A belt idler on a mower stands 17 mm out of an opening in the top of its guard, from x = 45 to 71. We need a small screen behind that opening, to keep hands and a thrown belt apart on the engine's side. With the guard's top as z = 0 and the opening's rear edge as y = 0, rearwards positive, the idler comes within 10 mm of that edge at guard level, and the guard has M6 screws at x = 62 and 94, y = 16; 200 a year, outdoors.

The screen carries no steady load, only a knock, so 1.9 mm S235 is enough, laser-cut and folded once into an angle.

The foot is 28 mm deep and lies on the guard from x = 50 to 106, with two 6.6 mm holes for the screws. The upright face stands at the opening's rear edge. Its front is 1.9 mm ahead of that edge, which leaves about 8 mm to the idler at guard level.

The upright rises to a rounded peak about 59 mm high at x = 66, well over the idler's 17 mm. Above the fold it widens to x = 37, past the idler's inner side. The tips have 2 mm radii, since hands work here when the belt is changed. Zinc plating suits so small a piece outdoors.

The part in build123d (millimetres):

```python
"""Belt shield."""

from build123d import *

CUT = Mode.SUBTRACT
COVER_T = 1.52
GUARD_T = 1.9
SKIN_T = 3.04
BEAM_T = 3.42
PLATE_T = 4.76
BEND_R = {COVER_T: 1.6, GUARD_T: 2, SKIN_T: 3.2, BEAM_T: 3.5, PLATE_T: 5}
FRAME_L = 950
SHIELD_Y, SHIELD_SCREWS = 398, [(62, 414), (94, 414)]


def outline(*corners):
    """A face through corners (u, v), or (u, v, radius) where they are rounded."""
    with BuildSketch() as face:
        Polygon(*[c[:2] for c in corners], align=None)
        for u, v, radius in (c for c in corners if len(c) == 3):
            fillet(face.vertices().sort_by_distance((u, v, 0))[0], radius)
    return face.sketch


def folded(points, t, r=None):
    """The section of a bent sheet: one face runs through points, and the metal lies to its left."""
    r = r or BEND_R[t]
    ways = [(Vector(b) - Vector(a)).normalized() for a, b in zip(points, points[1:])]
    near, far = [], []
    for p, a, b in zip(points, [ways[0], *ways], [*ways, ways[-1]]):
        mitre = Vector(-a.Y - b.Y, a.X + b.X) * (t / (1 + a.dot(b)))
        turn = a.cross(b).Z
        radii = [(), ()] if abs(turn) < 1e-6 else [(r + t,), (r,)] if turn > 0 else [(r,), (r + t,)]
        near.append((*p, *radii[0]))
        far.append((p[0] + mitre.X, p[1] + mitre.Y, *radii[1]))
    return outline(*near, *far[::-1])


def edge_flange(plane, a, b, t, high):
    """Adds a square flange where the plate on plane ends at the edge a to b, with the plate to its left. high is over the outside; negative folds down."""
    reach = BEND_R[t] + t
    section = folded([(-1, 0), (reach, 0), (reach, high)] if high > 0 else [(reach, t + high), (reach, t), (-1, t)], t)
    start, end = plane.from_local_coords(a), plane.from_local_coords(b)
    way = (end - start).normalized()
    across_edge = Plane(origin=start, x_dir=way.cross(plane.z_dir), z_dir=-way)
    add(Solid.extrude(across_edge * section.face(), end - start))


def pierce(plane, points, d, depth=2 * FRAME_L):
    """Round holes at points of a plane, depth to each side of it."""
    add([Solid.make_cylinder(d / 2, 2 * depth, plane.shift_origin(plane.from_local_coords(p)).offset(-depth)) for p in points], mode=CUT)


plane, foot = Plane.XZ, BEND_R[GUARD_T] + GUARD_T
with BuildPart() as shield:
    with BuildSketch(plane):
        add(outline((50, foot), (106, foot), (106, foot + 2), (66, 60, 2), (37, 24, 2), (50, foot + 2)))
    extrude(amount=GUARD_T)
    edge_flange(plane, (50, foot), (106, foot), GUARD_T, -28)
    pierce(Plane.XY, [(x, y - SHIELD_Y) for x, y in SHIELD_SCREWS], 6.6)

result = shield.part
```
